A fin is closed from two thin skins that meet along its leading edge. Tall stalks can hit that edge on landing, and the seam must not open. Needed: a backing inside it.

Datum: the boom's axis, z up; y aft from the fin's leading edge at z 0.

- Leading edge: straight, from y 0 at z 0 to y 85 at z 232. The tip closes above that.
- Skins: 0.5 mm thick, symmetrical section; chord 148 mm at z 0 and 84 mm at z 232.
- A fitting fills the fin up to z 10.
- A front spar stands further aft; its foot is at y 54.
- The whole aircraft, 5.5 kg, pushes on behind the fin, so a 10 g stop against one stalk puts up to about 540 N on its edge.
- Tail mass counts against balance: 10 g at most.
- Two fins per aircraft, 300 parts a year.

The space behind the seam is a thin wedge that is swept and tapers in every direction. Printed PA12 follows it without a tool, and it is tough enough to take knocks.

The part runs from z 10.15, just above the fitting, to z 230, just below the closing tip. It reaches 5 mm aft of the leading edge, measured along the chord. That gives each skin a glued strip about 5.5 mm wide, measured round the curve, and 234 mm long, close to 1,300 mm². A stalk loads only a short stretch of it: if 20 mm of both strips, 220 mm², takes the whole 540 N, the glue carries about 2.5 MPa in shear. A structural epoxy on roughened ABS and PA12 holds about 5 MPa. A deeper filling would add mass at the far end of the aircraft, and the seam does not need it.

Its faces lie 0.69 mm inside the fin's outer surface: 0.5 mm of skin and 0.19 mm of glue. The section is symmetrical, so the part is too, and one kind fits both fins.

The part in build123d (millimetres):

```python
"""Fin edge. Backs the seam along the fin's leading edge.

Drawn lying down: x is the brief's z, up the fin from the boom's axis; y runs aft; z is across the fin, with the seam at 0.
"""

from bisect import bisect
from functools import cache
from math import cos, hypot, radians, sin, sqrt, tan
from build123d import *

SKIN = 0.5
GLUE = 0.15
RIB_GLUE = 0.19
DRAFT, SKIRT = 1.5, 3  # lean of a shell at its seam, and how far its tool runs on past it
EDGE = 0.8
FIN_FOIL = ((0, 0), (1.2, 2), (2.5, 2.9), (5, 4), (10, 5.3), (20, 6.5), (30, 6.7), (45, 6.2), (60, 4.9), (70, 3.8))
FIN_RIM = 5
TAIL_CHORD = 148
FIN_ROWS = ((-51, 48, 93, 0.8), (0, 0, TAIL_CHORD, 1), (232, 85, 84, 0.8))  # z, leading edge, chord, share of the section's thickness
FIN_TIP = (4, 3, 2)  # length, and how far its two corners are drawn in
FITTING_H = 20
FAR = 300


def smooth(knots, values):
    """A curve through the values that never overshoots them."""
    rates = [(b - a) / (v - u) for u, v, a, b in zip(knots, knots[1:], values, values[1:])]
    slopes = [rates[0], *(2 * p * q / (p + q) if p * q > 0 else 0 for p, q in zip(rates, rates[1:])), rates[-1]]

    def at(u):
        k = min(max(bisect(knots, u) - 1, 0), len(rates) - 1)
        h = knots[k + 1] - knots[k]
        t = (u - knots[k]) / h
        return (1 - t) ** 2 * ((1 + 2 * t) * values[k] + t * h * slopes[k]) + t * t * ((3 - 2 * t) * values[k + 1] + (t - 1) * h * slopes[k + 1])
    return at


def foil_edges(foil, chord, inset=0.0, full=1.0):
    """One side of a section in the XY plane, that far inside the skin: its curve, and its straight run to the trailing edge."""
    knots, fall = [sqrt(s) for s, _ in foil], foil[-1][1] / (100 - foil[-1][0])
    heights = [chord * h / 100 + EDGE * s / foil[-1][0] for s, h in foil]
    curve, points = smooth(knots, heights), [Vector(inset, 0)]
    for u, z in zip(knots[1:], heights[1:]):
        slope = -fall if u == knots[-1] else (curve(u + 0.01) - curve(u - 0.01)) / (0.04 * u * chord / 100)
        points.append(Vector(u * u * chord / 100 + inset * slope / hypot(1, slope), z - inset / hypot(1, slope)))
    points.append(Vector(chord - inset, EDGE + inset * (fall - hypot(1, fall))))
    points[1:] = [Vector(p.X, full * p.Y + (1 - full) * (EDGE - inset)) for p in points[1:]]
    ways = [Vector(0, points[1].Y / knots[1]), Vector(1, -fall * full) * (2 * knots[-1] * chord / 100)]
    return [Edge.make_spline(points[:-1], ways, parameters=knots, scale=False), Edge.make_line(points[-2], points[-1])]


def foil_half_ring(foil, x, lead, chord, full, inset):
    edges, past = foil_edges(foil, chord, inset, full), SKIRT + inset
    lean = past * tan(radians(2 * DRAFT))
    corners = [edges[1] @ 1, Vector(chord - inset + lean, -past), Vector(inset - lean, -past), edges[0] @ 0]
    return Plane.YZ.offset(x) * Pos(lead, 0) * Wire([*edges, *(Edge.make_line(a, b) for a, b in zip(corners, corners[1:]))])


def row_at(rows, x):
    a, b = next((a, b) for a, b in zip(rows, rows[1:]) if x <= b[0])
    return tuple(u + (v - u) * (x - a[0]) / (b[0] - a[0]) for u, v in zip(a, b))


@cache
def foil_shape(foil, rows, tips=(None, None), inset=0.0):
    """One side of a flying surface along X, with a skirt below its seam. tips: length and corners of each closed end, where the sheet draws thinner."""
    places = [rows[0][0]]
    for a, b in zip(rows, rows[1:]):
        bays = 1 if a[1:] == b[1:] else round((b[0] - a[0]) / 60)
        places += [a[0] + (b[0] - a[0]) * (k + 1) / bays for k in range(bays)]
    stations = [row_at(rows, x - 1e-9) for x in places]
    ends = []
    for end, way, tip in ((0, -1, tips[0]), (-1, 1, tips[1])):
        x, lead, chord, full = stations[end]
        if tip:
            turns = [radians(14 * k) for k in range(7)]
            ends.append([(x + way * (tip[0] - 0.7 * inset) * sin(t) / sin(turns[-1]), lead + tip[1] * (1 - cos(t)), chord - (tip[1] + tip[2]) * (1 - cos(t)), full * cos(t),
                          inset * (1 - 0.3 * sin(t))) for t in turns])
        else:
            stations[end] = (x + way * inset, lead, chord, full)
    shape = Solid.make_loft([foil_half_ring(foil, *s, inset) for s in stations], ruled=True)
    return shape.fuse(*(Solid.make_loft([foil_half_ring(foil, *s) for s in end]) for end in ends)) if ends else shape


def fin_shape(inset=0.0):
    return foil_shape(FIN_FOIL, FIN_ROWS, (FIN_TIP, FIN_TIP), inset)


def seam_rim(top, bottom, plan):
    """What the room between two skins leaves of a plan."""
    halves = []
    for side in (top, bottom):
        with BuildPart() as half:
            extrude(plan, FAR, dir=(0, 0, 1))
            add(side, mode=Mode.INTERSECT)
        halves.append(half.part)
    with BuildPart() as p:
        add(halves[0])
        mirror(halves[1], about=Plane.XY)
    return p.part


def fin_rim(*corners):
    inside = fin_shape(SKIN + RIB_GLUE)
    with BuildSketch() as s:
        Polygon(*corners, align=None)
    return seam_rim(inside, inside, s.sketch)


def at(place, *point):
    return [round(v, 4) for v in (place * Pos(*point or (0, 0, 0))).position]


low, high = (row_at(FIN_ROWS, z)[:2] for z in (FITTING_H / 2 + GLUE, FIN_ROWS[-1][0] - 2))

result = fin_rim((low[0], 0), (high[0], 0), (high[0], high[1] + FIN_RIM), (low[0], low[1] + FIN_RIM))
```
